The waste vessel of a microplate dispenser lifts off by hand and must click back into place. Two upright pins locate and hold it; this is one of them.

- Datum: top face of the plastic guide in which the pin stands, on the pin's axis.
- Below the datum the guide has a 2.9 mm hole, 6 mm deep, with a steel sheet under it.
- Above the datum lies the vessel's ear: 3 mm thick, with a 4.2 mm hole.
- A rubber O-ring, 2.5 mm bore and 1 mm section, sits on the pin just above the ear. The ear has to squeeze past it.
- Pulling the vessel off takes up to 8 N, shared by both pins. The pin must stay in the guide.
- The user lowers the vessel without looking closely at the holes.
- Priming liquid, including buffers and 70% ethanol, may drip on it.
- Needed: 600 a year.

Two diameters do the two jobs. The 3 mm shank is pressed into the 2.9 mm hole, and a 4 mm head stands above the guide. The step between them stops the pin at the right depth, which also sets the height of the O-ring. The shank is 5.5 mm long, so it ends 0.5 mm short of the sheet and the step always seats first.

The groove's middle lies 3.4 mm above the guide, 0.4 mm above the ear's top. The ring therefore sits just over the edge of the hole and keeps the vessel down. With a groove floor of 2.5 mm the ring measures 4.5 mm outside, so the 4.2 mm hole squeezes it by 0.15 mm a side. The groove is 1.3 mm wide to give the squeezed rubber somewhere to go.

The head leaves 0.1 mm all round in the ear, and bevels 0.5 mm high at both ends help the pin into the guide and the ear onto the pin. A round part with a groove is turned from bar; 303 stainless cuts freely and stands the ethanol. A salty buffer that dries on it can pit it, so such drips must be rinsed off.

The model, in FreeCAD:

```python
"""Waste pin, upright; z = 0 is the guide's underside, on the steel sheet, 6 mm below the datum."""

import FreeCAD as App
import Part
from FreeCAD import Vector

STAGE_T = 2
GUIDE_H = 6
WASTE_Z = (-6, 11)
WASTE_RING, WASTE_RING_Z = (2.5, 1), WASTE_Z[1] - STAGE_T + 0.4

WASTE_PIN = [(1.2, 0.5), (1.5, 1), (1.5, GUIDE_H), (2, GUIDE_H), (2, 11.5), (1.5, 12)]
WASTE_GROOVE = (WASTE_RING_Z, 1.3, WASTE_RING[0] / 2)

profile = [(0, WASTE_PIN[0][1]), *WASTE_PIN, (0, WASTE_PIN[-1][1])]
points = [Vector(x, 0, z) for x, z in profile]
face = Part.Face(Part.makePolygon(points + points[:1]))
pin = face.revolve(Vector(0, 0, 0), Vector(0, 0, 1), 360)

z, width, r = WASTE_GROOVE
base = Vector(0, 0, z - width / 2)
groove = Part.makeCylinder(r + 2, width, base).cut(Part.makeCylinder(r, width, base))

result = pin.cut(groove)
Part.show(result)
```
